Design the lower contact of a sealed, clamped power switch, which takes 2,360 A rms and up to 2,200 W from a round disc into a heat sink. With the sink's surface as z = 0, the sink needs a flat-faced round end 47 mm across with a centre hole 3.5 mm wide and 1.8 to 2.5 mm deep for its pin, and the 49.7 mm disc rests at z = 10 mm under 24 kN. A ring of 0.5 mm copper sheet with a 42.4 mm hole surrounds the contact, its underside at z = 2 mm, and must be joined to it gas-tight; 20,000 contacts are needed a year.

Heat and current both call for copper, and the gas-tight furnace joint for the oxygen-free grade. I turn it from bar.

The head is 47 mm across and 2 mm thick. Above it a 42 mm boss passes through the sheet ring's hole with 0.2 mm to spare all round. The shoulder between them gives the ring a flat land 2.3 mm wide for the braze. The 0.2 mm radius at the foot of the boss just fits in the gap, so the ring lies flat.

The boss carries 2,360/1,385 = 1.7 A/mm². Its end, after a 0.3 mm chamfer, bears 24,000/1,346 = 18 MPa, which copper softened by brazing can stand. Both ends are lapped flat and nickel plated after the braze.

The centre hole is 2 mm deep before its drill point, and a 4.5 mm countersink helps it find the pin.

The part in CadQuery (millimetres):

```python
"""Anode pole."""

from math import radians, tan
import cadquery as cq

POLE_D = 47
POLE_CHAMFER = 0.4
CENTRE_D, CENTRE_DEPTH, CENTRE_SINK, DRILL_POINT = 3.5, 2, 4.5, 118
ANODE_H, ANODE_HEAD = 10, 2
BOSS_D, BOSS_CHAMFER, SHOULDER_R = 42, 0.3, 0.2
height = ANODE_H
head = ANODE_HEAD

point = CENTRE_D / 2 / tan(radians(DRILL_POINT / 2))

boss = cq.Workplane("XY").circle(BOSS_D / 2).extrude(height)
body = cq.Workplane("XY").circle(POLE_D / 2).extrude(head).union(boss)
body = (
    body.edges("%CIRCLE").edges(cq.selectors.RadiusNthSelector(0)).edges("<Z")
    .fillet(SHOULDER_R)
)
body = body.faces("<Z").edges().chamfer(POLE_CHAMFER)
body = body.faces(">Z").edges().chamfer(BOSS_CHAMFER)

centre = (
    cq.Workplane("XZ")
    .polyline([
        (0, 0),
        (CENTRE_SINK / 2, 0),
        (CENTRE_D / 2, (CENTRE_SINK - CENTRE_D) / 2),
        (CENTRE_D / 2, CENTRE_DEPTH),
        (0, CENTRE_DEPTH + point),
    ])
    .close()
    .revolve(360, (0, 0, 0), (0, 1, 0))
)

result = body.cut(centre)
```
